A pushrod that moves to and fro must lift a breaker's contact drive. Two equal cranks, side by side on one pivot, do this in each of three poles; with 600 breakers a year that is 3,600.

Datum: the pivot's axis; y back, z up, mm. Contacts open.

- Pivot pin: Ø11.94.
- Driven block: a Ø13.94 pin at y 30. It is guided straight up, from z -6.5 to +6.5.
- Pushrod pin: Ø11.94 at y 8.1, z -92.6. It is pushed back to close.
- Each crank runs in a gap 6.4 wide, between the block's body and a fixed guide.
- The closed contacts press the block down with 4.84 kN, shared by both cranks, and the crank holds this for months.
- The pins are hardened or heat-treated steel and run straight in the crank, without bushes.
- Indoor air; grease at service only. Backlash delays the contacts, so keep fits close.

The pins' places give arms of 93 and 30 mm, a ratio of 3.1, so the pushrod needs about 4.84 / 3.1 = 1.6 kN for both cranks.

The block moves straight while the crank swings by 24.5°, so its pin's distance from the pivot changes between 30 and 30.7 mm. The short arm therefore has a slot, 14 mm wide and 2 mm longer than that, in line with the arm. The other two eyes are Ø12.

At 6 mm thick, the crank has 0.4 mm of play in its gap. The bending is greatest at the pivot: 2,420 × 30 = 73 N m across a 32 mm boss with a 12 mm hole, or 75 MPa. Wear matters more than strength, so it is cut from heat-treated 42CrMo4 plate, whose eyes can face hard pins without bushes.

Rolled plate may be thicker than its nominal size by more than the 0.4 mm of play, so 8 mm plate is first ground to 6 mm, +0/-0.1. Eyes and slot are finished after laser cutting, in one set-up, which keeps fits and arm lengths close. It is blackened.

The model, in CadQuery:

```python
"""Bell crank, as it stands with the contacts open. Here the pivot's axis is z; x points back and y up."""

import math
import cadquery as cq


def polar(r, degrees, about=(0, 0)):
    return about[0] + r * math.cos(math.radians(degrees)), about[1] + r * math.sin(math.radians(degrees))


def minus(p, q):
    return p[0] - q[0], p[1] - q[1]


def heading(p, q):
    return math.degrees(math.atan2(q[1] - p[1], q[0] - p[0]))


POLE_Y = 430
ARM_Z = (770, 460)
BAR_T = 6
BAR_GAP = 12
BAR_OUT = BAR_GAP / 2 + BAR_T
BOTTLE_TOP = ARM_Z[0] - BAR_OUT
BOTTLE_L = 368
GAP, WIPE = 10, 3
STEM_LOW = BOTTLE_TOP - BOTTLE_L
CONTACT_SPRING_L = 60
SEAT_T = 10
TRUNNION_H = 25
TRUNNION_PIN = 14
TRUNNION_Z = STEM_LOW - SEAT_T - CONTACT_SPRING_L - TRUNNION_H / 2
CRANK_SHORT, CRANK_LONG, CRANK_T = 30, 93, 6
CRANK_PIVOT = (POLE_Y - CRANK_SHORT, TRUNNION_Z + (GAP + WIPE) / 2)
CRANK_END = polar(CRANK_LONG, -85, CRANK_PIVOT)
PIN_D = 12


def arm(p, r, q, s):
    """The outline points of a lever from a boss of radius r at p to one of radius s at q."""
    way, spread = heading(p, q), math.degrees(math.acos((r - s) / math.dist(p, q)))
    return polar(r, way - spread, p), polar(s, way - spread, q), polar(s, way, q), polar(s, way + spread, q), polar(r, way + spread, p)


def make_bell_crank():
    end, way = minus(CRANK_END, CRANK_PIVOT), heading(CRANK_PIVOT, (POLE_Y, TRUNNION_Z))
    a, b, long_tip, c, d = arm((0, 0), 16, end, 12)
    e, f, short_tip, g, h = arm((0, 0), 16, polar(CRANK_SHORT + 1, way), 15)

    # the inside corner, where the facing flanks of the two arms meet
    upper, lower = heading((0, 0), d), heading((0, 0), e)
    middle = (upper + lower) / 2
    corner = polar(16 / math.cos(math.radians((upper - lower) / 2)), middle)

    return (
        cq.Workplane("XY")
        .moveTo(*a)
        .lineTo(*b)
        .threePointArc(long_tip, c)
        .lineTo(*corner)
        .lineTo(*f)
        .threePointArc(short_tip, g)
        .lineTo(*h)
        .threePointArc(polar(-16, middle), a)
        .close()
        .extrude(CRANK_T)
        .edges(cq.selectors.NearestToPointSelector((corner[0], corner[1], CRANK_T / 2)))
        .fillet(6)
        .faces(">Z")
        .workplane(origin=(0, 0, 0))
        .pushPoints([(0, 0), end])
        .hole(PIN_D)
        .faces(">Z")
        .workplane(origin=(0, 0, 0))
        .pushPoints([polar(CRANK_SHORT + 0.4, way)])
        .slot2D(2 + TRUNNION_PIN, TRUNNION_PIN, way)
        .cutThruAll()
    )


result = make_bell_crank()
```
